- Catches spills under a turntable and keeps at least 1 litre off the electronics below.
- Datum: table axis and the tops of the support posts; y points to the heater.
- Posts: eight, M4, radius 245, the first 22.5° from y. The bowl rim's screws are at the same angles on radius 270.5; its wall is at 275.
- Table: underside 5.6 mm above the posts. Its hub, radius 42, passes through.
- Heater, up to 115 °C, its foil up to 145 °C: 74 x 110 mm, centred at y = 187, rises through. So does its carrier, 88 mm wide from y = 83 to 121, with a flag that reaches in to y = 74.5. What drips past the heater falls through a hole in the chassis to drains.
- Belt motor at y = -89.4: four M3 screws, 21.9 mm from its centre, must be reached from above.
- A home sensor hangs below by M3 screws at x = 48.5 and 67.5.
- Water, reagents and ethanol. 400 a year.

A litre has to stay in a flat space that is full of holes. I make the deck a ring-shaped trough, 10 mm deep between radii 120 and 265, and put every hole on a crest. The mean free area is about 0.15 m², so it holds 0.15 m² x 10 mm = 1.5 litres.

It is thermoformed from ABS, 2 mm thick and flame-rated, since it lies above electrics. The trough's sides slope 30 degrees from upright, which releases them from the tool. The openings are routed afterwards. The bends have radii of 1 mm inside and 3 mm outside, since a 2 mm sheet cannot follow sharp ones. They just fit: 0.3 mm stays flat of the heater's 2 mm lip, and as much of the 1.5 mm groove behind the posts. The lip runs straight past the 8 mm step between the heater's two openings, which is too short for rounded corners. Beside the heater plate it is therefore 10 mm wide.

The posts meet small raised islands in the trough. Button-head M4 screws there stay about 1.4 mm below the table. The belt opening reaches y = -115, so the motor can be adjusted with the deck in place; its corners still lie inside the trough's inner edge.

The heater has 2 mm of air at each long side. Whether that keeps the lip from softening, with the heater at 115 °C and its foil at 145 °C, is to be tested.

The part in build123d (millimetres):

```python
"""Deck. z = 0 is at the posts' tops. The brief's y, toward the heater, lies 22.5 degrees anticlockwise from the program's y, seen from above."""

from math import cos, radians, sin, tan
from build123d import *

HEAD_TURN = 22.5  # from the program's y to the brief's; the openings and the sensor's holes are drawn along the brief's y, then turned
STATIONS = 8
POST_R = 245
BOSS_R = 270.5
DECK_R = 274.5
DECK_T, TROUGH_R, TROUGH_DEPTH, TROUGH_SLOPE, ISLAND_R, LIP_W = 2, (120, 265), 10, 30, 7, 2
HEATER_OPENINGS, BELT_OPENING = [(78, 120, 244), (94, 70, 135)], (60, 115)  # width, from, to; width, reach
BEND_R, CREST_R = 1, 12  # the bends' inside radius; the corners of the crest round the heater, seen from above
HUB_R = 42
TABLE_FLAG_R = 45
FLAG_REACH = 13
SENSOR_EARS = 19
CLEAR = {2.5: 2.9, 3: 3.4, 4: 4.5, 5: 5.5}  # clearance holes
HIGH = (Align.CENTER, Align.CENTER, Align.MAX)
SIDES = (1, -1)


def polar(r, angle):
    return r * cos(radians(angle)), r * sin(radians(angle))


def cone(r, z0, z1, draft, at=(0, 0)):
    """A drafted round of radius r at z0; it narrows upward by draft degrees."""
    foot = Plane((*at, z0))
    return Solid.make_cone(r, r - (z1 - z0) * tan(radians(draft)), z1 - z0, foot) if draft else Solid.make_cylinder(r, z1 - z0, foot)


def bores(places, d, depth=400, sink=0):
    """Holes, to be subtracted; each goes down from its place. sink: the diameter of a countersink."""
    with BuildPart(mode=Mode.PRIVATE) as p:
        Cylinder(d / 2, depth, align=HIGH)
        if sink:
            Cone(d / 2, sink / 2, (sink - d) / 2, align=HIGH)
    return [(place if isinstance(place, Location) else Pos(*place)) * p.part for place in places]


HEAD = Rot(0, 0, HEAD_TURN)
POSTS = [polar(POST_R, 360 / STATIONS * k) for k in range(STATIONS)]
BOSSES = [Rot(0, 0, 360 / STATIONS * k) * Pos(BOSS_R, 0) for k in range(STATIONS)]
SENSOR_NUTS = [HEAD * Pos(TABLE_FLAG_R + FLAG_REACH + s * SENSOR_EARS / 2, 0) for s in SIDES]


def deck_body(inset):
    """All that lies under the deck's upper face, or with an inset under its lower one."""
    top, back, run = DECK_T - inset, inset * tan(radians(45 - TROUGH_SLOPE / 2)), TROUGH_DEPTH * tan(radians(TROUGH_SLOPE))
    floor, grow = top - TROUGH_DEPTH, run - back
    width, _, end = map(max, zip(*HEATER_OPENINGS))
    with BuildPart() as trough:
        add(cone(TROUGH_R[1] - grow, floor, top, -TROUGH_SLOPE))
        add([cone(ISLAND_R + grow, floor, top, TROUGH_SLOPE, at) for at in POSTS], mode=Mode.SUBTRACT)
        for z, out in ((floor, grow), (top, -back)):  # the crest round the spindle, the belt and the heater
            with BuildSketch(Plane.XY.offset(z)) as crest:
                with Locations(HEAD * Rot(0, 0, 90)):
                    Circle(TROUGH_R[0] + out)
                    Rectangle(end + LIP_W + out, width + 2 * (LIP_W + out), align=(Align.MIN, Align.CENTER))
                fillet(crest.vertices().sort_by_distance(Vector(0, 0))[2:], CREST_R + out)  # the far corners
                fillet(crest.vertices().sort_by_distance(Vector(0, 0))[:2], CREST_R - out)  # the inner corners, where the lip leaves the round
        loft(ruled=True, mode=Mode.SUBTRACT)
        fillet(trough.edges().group_by(Axis.Z)[0], BEND_R + inset)
    with BuildPart() as p:
        with Locations((0, 0, top)):
            Box(600, 600, 30, align=HIGH)
        add(trough.part, mode=Mode.SUBTRACT)
        fillet(p.edges().group_by(Axis.Z)[-1], BEND_R + DECK_T - inset)  # the box's own edges lie outside the deck
    return p.part


def deck_plan():
    """With an opening for the heater, and one for the spindle, the belt and its tension screws."""
    with BuildSketch() as openings:
        Circle(HUB_R + 2)
        Rectangle(*BELT_OPENING, align=(Align.CENTER, Align.MAX))
        fillet(openings.vertices().filter_by(lambda v: v.Y < -1), 12)
        for width, start, end in HEATER_OPENINGS:
            with Locations((0, (start + end) / 2)):
                Rectangle(width, end - start)
        fillet(openings.vertices().filter_by(lambda v: v.Y > HUB_R + 5), 3.5)
    with BuildSketch() as s:
        Circle(DECK_R)
        add(HEAD * openings.sketch, mode=Mode.SUBTRACT)
    return s.sketch


with BuildPart() as p:
    extrude(deck_plan(), 20, both=True)
    add(deck_body(0), mode=Mode.INTERSECT)
    add(deck_body(DECK_T), mode=Mode.SUBTRACT)
    add(bores([(x, y, DECK_T) for x, y in POSTS], CLEAR[4], DECK_T) + bores([b * Pos(0, 0, DECK_T) for b in BOSSES + SENSOR_NUTS], CLEAR[3], DECK_T), mode=Mode.SUBTRACT)

result = p.part
```
